A lamp door has a curved ASA skin and, 25 mm behind it at the middle, a flat metal reflector; this rib joins the two at three heights. The skin's inner radius is 235 mm, and the door leaves 80 mm to each side of the middle. A 15 x 15 mm tube runs up the door on the middle line, its near face 0.2 mm from the reflector's plane, and must be held against twisting by the drive's 2 N m. The reflector is held by 2.9 mm tapping screws 14 mm to each side. At the door's ends, 3.5 mm tapping screws enter the rib upright, 50 mm to each side and 8 mm from the reflector's plane, reaching 12 mm deep. With three doors per robot, we need 2,700 a year. Ultraviolet light and peroxide fog surround it.

The skin is ASA, so ASA plate bonds to it well and expands with it. The shape is flat, so it can be cut from 12 mm plate without a tool.

The thickness comes from the screws. It gives the upright ones their full 12 mm, and leaves almost 5 mm of plastic on each side of the 2.3 mm pilot holes drilled into the edge.

One long edge is straight and lies on the reflector's plane; the other follows the skin at 235 mm radius, giving a long glue line. I make the rib 156 mm wide, 2 mm short of the room on each side.

The tube sits in an open slot, 15.4 wide and 15.2 deep. That leaves 0.2 mm for glue on both sides and 9.8 mm of plastic behind. In the inner corners of a plain slot, a 4 mm milling cutter leaves 2 mm radii, which would hold the square tube 1.1 mm off the slot's floor and so 0.9 mm proud of the reflector's plane. So each of these corners has a 4 mm relief hole, centred 1.4 mm from both walls so that it just takes in the corner. Behind these holes 9.1 mm of plastic is left. The slot's walls take the 2 N m directly, so the bond isn't alone. The end screws, 100 mm apart, see only 2 / 0.1 = 20 N. All three ribs of a door are alike, although the middle one doesn't use its upright holes.

The model, in FreeCAD:

```python
"""Door rib. The origin is on the axis of the skin's curve, level with the rib's underside; x points to the skin, and the reflector's plane is at x = 210."""

import math
import FreeCAD as App
import Part
from FreeCAD import Vector

WALL = 3  # thickness of the door's skin
COLUMN_R = 238
RIB_T = 12
RIB_X = 210
RIB_SCREW = (218, 50)
RIB_PILOT_Y = 14
DOOR_SPINE, DOOR_SPINE_PLAY = (15, 1), 0.2  # square tube: side, wall; its glue line in the ribs
RELIEF = (4, 1.4)  # holes that take in the slot's inner corners, so that the tube reaches its floor: diameter, centre from both walls


def both_sides(*points):
    """Each point and its mirror image across the rib's middle."""
    return [Vector(p[0], side * p[1], *p[2:]) for p in points for side in (1, -1)]


# Plate, curved along the skin
skin_r = COLUMN_R - WALL
end_x = math.sqrt(skin_r**2 - 78**2)
low, high = Vector(end_x, -78, 0), Vector(end_x, 78, 0)
curve = Part.Arc(low, Vector(skin_r, 0, 0), high).toShape()
sides = Part.makePolygon([high, Vector(RIB_X, 78, 0), Vector(RIB_X, -78, 0), low])
rib = Part.Face(Part.Wire([curve] + sides.Edges)).extrude(Vector(0, 0, RIB_T))
corners = [e for e in rib.Edges if abs(e.CenterOfMass.x - RIB_X) < 0.01 and abs(e.Length - RIB_T) < 0.01]
rib = rib.makeFillet(3, corners)

# Slot for the spine
slot_corner = (RIB_X + DOOR_SPINE[0] + DOOR_SPINE_PLAY, DOOR_SPINE[0] / 2 + DOOR_SPINE_PLAY)
slot_depth = slot_corner[0] - RIB_X
rib = rib.cut(Part.makeBox(2 * slot_depth, 2 * slot_corner[1], RIB_T, Vector(RIB_X - slot_depth, -slot_corner[1], 0)))

# Holes
for p in both_sides((slot_corner[0] - RELIEF[1], slot_corner[1] - RELIEF[1])):
    rib = rib.cut(Part.makeCylinder(RELIEF[0] / 2, RIB_T, p))
for p in both_sides(RIB_SCREW):
    rib = rib.cut(Part.makeCylinder(2.8 / 2, RIB_T, p))
for p in both_sides((RIB_X, RIB_PILOT_Y, RIB_T / 2)):
    rib = rib.cut(Part.makeCylinder(2.3 / 2, 11, p, Vector(1, 0, 0)))

result = rib.removeSplitter()
Part.show(result)
```
